An upright bracket is needed to hold up the left side of a robot's head plate, whose underside is at z = 432.5, from a floor plate whose top is at z = 203 (x forward and y left from the robot's middle, in mm). M4 screws go down into tapped holes in the floor plate at (7, 130) and (7, 200), and others come down through the head plate at (7, 128) and (7, 162) with no access from below; the bracket carries 25 N of weight and a 50 N sideways push at its top. Behind it a tank's front face leans from x = −9.5 at the height of the floor plate to x = −11.7 at z = 424, inboard a well ends at y = 110, and outboard a cover's inner face leans from y = 240 at the floor plate to y = 198 at z = 416, then closes in to y = 190 at the head plate; 1,500 a year, in a dry bay.

The sideways push runs along y, so I put the web in the y-z plane, where a thin sheet is stiff. The push lifts one foot screw with 50 × 230 / 70 = 164 N, which is little for M4.

The bracket is 2 mm steel, laser cut, folded and zinc plated. Three edges carry 22 mm flanges, all bent forward, away from the tank. The lower one stands on the floor plate and the upper one meets the head plate. The third runs up the sloping outer edge, stiffens the web fore and aft, and stays about 3 mm off the cover.

The foot has plain 4.5 mm holes. The top screws can't be reached from below, and 2 mm of steel holds fewer than three turns of an M4 thread, so the upper flange gets two clinch nuts in 5.4 mm holes.

CAD program (build123d, mm):

```python
"""Left wing."""

import math
from build123d import *

CUT = Mode.SUBTRACT
SIDES = (1, -1)
CLEAR4 = 4.5
CLINCH_D = 5.4
BODY_Y = 84
SKIRT_R = 162
WAIST_R = 115
SKIRT_Z = 194
BAND_Z = 427
LEAN = math.degrees(math.atan((SKIRT_R - WAIST_R) / (BAND_Z - SKIRT_Z)))
FLOOR_Z = 203
PLATE_Z = 434.5
SHEET = 2
WING_X, WING_Y, WING_FEET, WING_HEADS = -7, 114, (130, 200), (128, 162)


def tan(degrees):
    return math.tan(math.radians(degrees))


def across(x):
    """Sketch plane with y and z; it faces +X."""
    return Plane((x, 0, 0), (0, 1, 0), (1, 0, 0))


def corners(points):
    """Each corner of an outline (x, y, radius), anticlockwise: its point, its radius, the ways in and out."""
    points = [(*p, 0)[:3] for p in points]
    if sum(a[0] * b[1] - b[0] * a[1] for a, b in zip(points, points[1:] + points[:1])) < 0:
        points.reverse()
    spots = [Vector(*p[:2]) for p in points]
    return [(p, points[k][2], (p - spots[k - 1]).normalized(), (spots[(k + 1) % len(spots)] - p).normalized()) for k, p in enumerate(spots)]


def outline(points, plane=Plane.XY):
    """A face of straight lines with rounded corners."""
    turns, edges = [], []
    for p, r, a, b in corners(points):
        half = math.radians(a.get_angle(b)) / 2
        reach = r * math.tan(half)
        turns.append((p - a * reach, p + (b - a).normalized() * (r / math.cos(half) - r) if r else None, p + b * reach))
    for (start, middle, end), following in zip(turns, turns[1:] + turns[:1]):
        if middle is not None:
            edges.append(Edge.make_three_point_arc(start, middle, end))
        if (following[0] - end).length > 1e-6:
            edges.append(Edge.make_line(end, following[0]))
    return plane * Face(Wire(edges))


def rod(d, at, along, length, draft=0):
    """A pin, boss or hole from a point along a direction."""
    plane = Plane(Vector(at), z_dir=Vector(along))
    return Solid.make_cone(d / 2, d / 2 - length * tan(draft), length, plane) if draft else Solid.make_cylinder(d / 2, length, plane)


def pegs(d, spots, z0, z1, draft=0):
    """Upright pins, bosses or holes, d across at z0."""
    return [rod(d, (x, y, z0), (0, 0, z1 - z0), abs(z1 - z0), draft) for x, y in spots]


def strip(path, t, plane):
    """Section of a sheet bent along this middle line, with an inner radius of one thickness."""
    ways = [(Vector(*b) - Vector(*a)).normalized() for a, b in zip(path, path[1:])]
    faces = {1: [], -1: []}
    for p, a, b in zip(path, ways[:1] + ways, ways + ways[-1:]):
        turn = a.cross(b).Z
        for side in SIDES:
            q = Vector(*p) + Vector(-a.Y - b.Y, a.X + b.X) * (side * t / 2 / (1 + a.dot(b)))
            faces[side].append((q.X, q.Y, 0 if abs(turn) < 1e-9 else t if turn * side > 0 else 2 * t))
    return outline(faces[1] + faces[-1][::-1], plane)


def skirt_r(z, depth=0):
    return SKIRT_R - (z - SKIRT_Z) * tan(LEAN) - depth / math.cos(math.radians(LEAN))


def lip(a, b, up, length, t=SHEET):
    """A flange bent toward up from the edge a to b of a sheet's middle plane."""
    a, b, up = Vector(a), Vector(b), Vector(up)
    out = (b - a).cross(up).normalized()
    return Solid.extrude(strip([(0, 0), (1.5 * t, 0), (1.5 * t, length - t / 2)], t, Plane(a, out, out.cross(up))), b - a)


WING_FOOT_SCREWS, WING_HEAD_SCREWS = ([(WING_X + 14, s * y) for s in SIDES for y in ys] for ys in (WING_FEET, WING_HEADS))

x, low, high = WING_X + SHEET / 2, FLOOR_Z + 2 * SHEET, PLATE_Z - 3 * SHEET
slant = [(BODY_Y + skirt_r(z, 6.4 + 2 * SHEET), z) for z in (low + 9, high - 24)]
web = [(WING_Y, low), (slant[0][0] - 9, low), *slant, (slant[1][0] - 12, high), (WING_Y, high)]
with BuildPart() as part:
    extrude(outline(web, across(WING_X)), SHEET)
    add([lip((x, *web[k]), (x, *web[k + 1]), (1, 0, 0), 22) for k in (0, 2, 4)])
    add(pegs(CLEAR4, WING_FOOT_SCREWS[:2], FLOOR_Z, FLOOR_Z + SHEET) + pegs(CLINCH_D, WING_HEAD_SCREWS[:2], PLATE_Z - 2 * SHEET, PLATE_Z), mode=CUT)

result = part.part
```
